A 114 mm hole for the fan would let 13.56 MHz out of the back of our RF generator. Please design a screen to go over it that costs the fan as little air as possible.

It is clamped between the rear panel's outer face and the fan. Taking the fan's axis as datum:

- Rear panel: conductive zinc surface, opening 114 mm in diameter.
- Fan: frame 120 mm square, held by four M4 screws on a 105 mm square that pass through the screen.
- Room: a cable grommet's edge is 67.5 mm to the left, seen from outside.

The fan pulls up to 80 Pa, with room air at 5 to 35 °C. A wire guard outside the fan already keeps fingers off the blades. 300 generators a year take one screen each.

Open area and a closed metal surface pull against each other here, and the shape of the holes settles most of it. Where air passes, the screen has 3.2 mm square holes at 4.1 mm pitch, which leave (3.2 / 4.1)² = 61% open. Round holes of the same width would leave 48%. Against a wavelength of 22 m, a 3.2 mm hole is closed.

The sheet is 0.8 mm steel, punched and zinc-plated, so it touches the panel metal to metal. The webs are 0.9 mm wide, a little more than the thickness. In 1.5 mm sheet they would be narrower than the sheet is thick, and hard to punch without tearing. Suction is only 80 Pa × 0.0102 m² = 0.8 N, so thin sheet holds.

The screen is 123 mm square and covers the whole fan frame. Outside the air opening the holes are round, and the edges run through the outermost rows. Round each of the four 4.5 mm screw holes, the nearest perforations are left out, so the screws clamp on solid metal.

The model, in CadQuery:

```python
"""Fan screen."""

import math

import cadquery as cq


def corners(dx, dy):
    return [(i * dx / 2, j * dy / 2) for i in (-1, 1) for j in (-1, 1)]


CLEAR = {3: 3.4, 4: 4.5, 5: 5.5}
FAN_HOLES = 105
FAN_BORE = 114
SCREEN_T, SCREEN_HOLE, SCREEN_PITCH, SCREEN_COUNT = 0.8, 3.2, 4.1, 31

side = (SCREEN_COUNT - 1) * SCREEN_PITCH
screws = corners(FAN_HOLES, FAN_HOLES)
steps = [i * SCREEN_PITCH - side / 2 for i in range(SCREEN_COUNT)]
field = [(x, y) for x in steps for y in steps]
squares = [at for at in field if math.hypot(*at) < FAN_BORE / 2]
rounds = [
    at
    for at in field
    if math.hypot(*at) >= FAN_BORE / 2 and all(math.dist(at, s) > 5 for s in screws)
]

screen = (
    cq.Workplane("XY")
    .rect(side, side)
    .extrude(SCREEN_T)
    .pushPoints(rounds)
    .circle(SCREEN_HOLE / 2)
    .cutBlind(SCREEN_T)
    .pushPoints(squares)
    .rect(SCREEN_HOLE, SCREEN_HOLE)  # square where the air passes
    .cutBlind(SCREEN_T)
    .pushPoints(screws)
    .circle(CLEAR[4] / 2)
    .cutBlind(SCREEN_T)
)

result = screen
```
